One part is to serve in five places across a floor-standing welding bench. Each time it fits between two flat steel faces 720 mm apart, on members 40 mm high.

Measured from the front of the front legs and from the floor, its centre lies:

- at 225 and 580 mm, 22 mm up, where it ties the feet of the bench;
- at 98, 190 and 580 mm, 810 mm up, where its top carries a 10 mm worktop at 830 mm.

The front face of the one at 98 mm also takes the hanging lip of a sheet apron, over its upper 15 mm.

The worst load is on the one at 190 mm, which lies near the welding needles: a 30 kg pack and the needles' thrust, together 415 N at mid-span. Two people move the machine, which must stay under 80 kg in all, so watch the mass. The workshop is dry. Yearly need: 1,500.

With five places and one length, a plain piece of tube does the work: S235, 40 x 40 x 1.5 mm, sawn square to 720 mm. Its flat top supports the worktop, its flat front takes the apron's lip, and its ends match the 40 mm members they are welded to.

The load of 415 N at mid-span gives 415 x 720 / 4 = 75 N·m. At the vent hole the section modulus is about 2,570 mm³, so the stress is 29 N/mm². The rail sags about 0.3 mm, even if its welded ends are counted as free to turn. A 3 mm wall would add about 1.2 kg a rail, or 6 kg a machine, for strength that isn't needed.

Welding closes both ends. A 4 mm hole in the underside lets the heated air out; otherwise it would blow through the last of the seam. The rail is powder coated with the finished frame.

The model, in build123d:

```python
"""Cross rail, drawn on end: z runs along it from its left end, and its underside faces -y."""

from build123d import *

UP, DOWN, FRONT, BACK, LEFT, RIGHT = (0, 0, 1), (0, 0, -1), (0, -1, 0), (0, 1, 0), (-1, 0, 0), (1, 0, 0)
WIDTH = 800
TUBE, TUBE_R = 40, 3
TUBE_WALL = 1.5
VENT_D = 4  # lets the air out of tubes that are welded shut
CROSS_RAIL_L = WIDTH - 2 * TUBE
SINKING = (Align.CENTER, Align.CENTER, Align.MAX)
ACROSS = {UP: RIGHT, DOWN: RIGHT, FRONT: RIGHT, BACK: LEFT, RIGHT: BACK, LEFT: FRONT}


def at(x, y, z, way=UP, turn=0):
    """A place whose z axis points along way. On upright faces its y axis points up."""
    return Plane((x, y, z), ACROSS[way], way).location * Rot(0, 0, turn)


def drill(places, d, depth):
    with Locations(*places):
        Cylinder(d / 2, depth, align=SINKING, mode=Mode.SUBTRACT)


def tube_section(w, h):
    with BuildSketch() as sketch:
        RectangleRounded(w, h, TUBE_R)
        RectangleRounded(w - 2 * TUBE_WALL, h - 2 * TUBE_WALL, TUBE_R - TUBE_WALL, mode=Mode.SUBTRACT)
    return sketch.sketch


with BuildPart() as rail:
    extrude(tube_section(TUBE, TUBE), CROSS_RAIL_L)
    drill([at(0, -TUBE / 2, CROSS_RAIL_L / 2, FRONT)], VENT_D, TUBE_WALL)

result = rail.part
```
